A walk-in generator housing has a door in each long wall, and this upright carries one door's two hinges. It stands on the base and meets the roof rail 2,597 mm higher; one side lines the door opening, with 212 mm of width free behind it, and in depth it fills the 100 mm between the back of the outer wall sheet and the inner lining. Each hinge base lies on the side toward the opening and takes two M8 screws, 25 mm behind the wall sheet, at 215 and 345 mm and at 1,705 and 1,835 mm above the base; a gust of 0.5 kN/m² on the open door pushes the upper hinge inward with about 1.3 kN, the site is outdoors at -15 to 40 °C, and 80 are needed a year.

The upright has to fill a depth of 100 mm, reach from base to roof rail and hold four hinge screws. A length of square hollow section, 100 × 100 × 4 in S235, does this with one saw cut at each end, and its flat sides suit the wall sheet, the lining and the hinges.

The upper hinge's 1.3 kN acts 1,770 mm up a span of 2,597 mm. That bends the section with 1.3 × 1.77 × 0.827 / 2.597 = 0.73 kNm, or about 16 MPa.

The screws go into threads in the wall itself, because a nut inside a closed section couldn't be reached. Four millimetres give about three turns of M8, and the two screws of a hinge press on the wall with 1,300 N / (2 × 8 × 4 mm²) = 20 MPa. The holes pass only through the side toward the opening; the opposite wall stays whole.

The model, in OpenSCAD:

```openscad
// Hinge jamb.

$fn = 96;

HEIGHT = 3000;
SIDES = [-1, 1];
BEAM_H = 300;
FLOOR = BEAM_H;
ROOF_T = 3;
EAVE = HEIGHT - ROOF_T;
RAIL = [100, 100, 5];
CEILING = EAVE - RAIL[1];
WALL_H = CEILING - FLOOR;
SURROUND_T = 3;
JAMB = [100, 100, 4];
HINGE_Z = [580, 2070];
HINGE_SCREWS = 130;
HINGE_SCREW_Y = 28;

module rounded_rectangle(w, h, r) {
    offset(r = r)
        square([w - 2 * r, h - 2 * r], center = true);
}

module hollow_section(w, h, wall) {
    difference() {
        rounded_rectangle(w, h, 2 * wall);
        rounded_rectangle(w - 2 * wall, h - 2 * wall, wall);
    }
}

module lock_jamb() {
    linear_extrude(height = WALL_H)
        hollow_section(JAMB[0], JAMB[1], JAMB[2]);
}

module hinge_jamb() {
    difference() {
        lock_jamb();
        // Hinge screws, through the +x wall only
        for (z = HINGE_Z, side = SIDES)
            translate([0, HINGE_SCREW_Y - SURROUND_T - JAMB[1] / 2, z + side * HINGE_SCREWS / 2 - FLOOR])
                rotate([0, 90, 0])
                    cylinder(d = 8, h = JAMB[0]);
    }
}

hinge_jamb();
```
